Please design the cross member that carries the wheel legs of a 115 kg field robot. Two of them, 132 mm apart, hold each axle's pair of legs. Take the member's middle as x = 0.

- Two lengthwise aluminium rails, 30 mm wide, run underneath at x = ±150. Their tops lie 30 mm below the undersides of the leg plates, which rest on your part.
- The leg plates are 74 mm wide, centred at x = ±250 on the front axle and ±225 on the rear.
- An 88 mm round flange hangs midway between the two members. Two 30 mm posts meet one member's underside at ±60.
- Equipment is bolted on top by M6 bolts at x = ±95, each inside a 10 mm sleeve that takes the clamping force.

In a hard bump each member gets 425 N upward at both ends, acting at x = ±358. Outdoors; twelve a year.

Between the rails both ends bend the member equally: 425 N x (358 - 150) mm = 88 N m. The 30 mm between rail and leg plate sets the height, and a square tube of that size also clears the 88 mm flange by 7 mm.

I take 30 x 30 x 1.5 tube in 6061-T6, sawn square and drilled, because it welds straight to rails and plates. Its weakest place is at the bolts, where the holes leave a section modulus of about 1,160 mm3: 76 MPa, below the 115 MPa that the alloy keeps beside a weld.

Each bolt place has a 10.2 mm hole in the top wall only and a 6.6 mm hole through the lower one. The sleeve drops in from above and stands on the lower wall, so tightening cannot dent the tube.

At 580 mm long, the tube ends 3 mm beyond the front leg plates. All four have the same holes, so any one fits any place.

CAD program (FreeCAD, mm):

```python
"""Axle tube."""

import FreeCAD as App
import Part
from FreeCAD import Vector

CLEAR = {3: 3.4, 4: 4.5, 5: 5.5, 6: 6.6, 8: 9, 10: 11}
TUBE = 30
TUBE_WALL = 1.5
SLEEVE_HOLE = 10.2
AXLE_TUBE_LENGTH = 580
DECK_BOLT_X = 95


def sleeved(places):
    """Where a bolt passes through a tube, a sleeve drops in at the top and stands on the lower wall."""
    return [hole for along in places for hole in ((along, 0, CLEAR[6], True), (along, 0, SLEEVE_HOLE, False))]


def square_tube(length, holes):
    """A tube along x."""
    inside = TUBE - 2 * TUBE_WALL
    tube = Part.makeBox(length, TUBE, TUBE, Vector(-length / 2, -TUBE / 2, -TUBE / 2))
    tube = tube.cut(Part.makeBox(2 * length, inside, inside, Vector(-length, -inside / 2, -inside / 2)))
    for along, across, d, through in holes:
        depth = TUBE if through else TUBE / 2
        tube = tube.cut(Part.makeCylinder(d / 2, depth, Vector(along, across, TUBE / 2 - depth)))
    return tube.removeSplitter()


result = square_tube(AXLE_TUBE_LENGTH, sleeved((-DECK_BOLT_X, DECK_BOLT_X)))
Part.show(result)
```
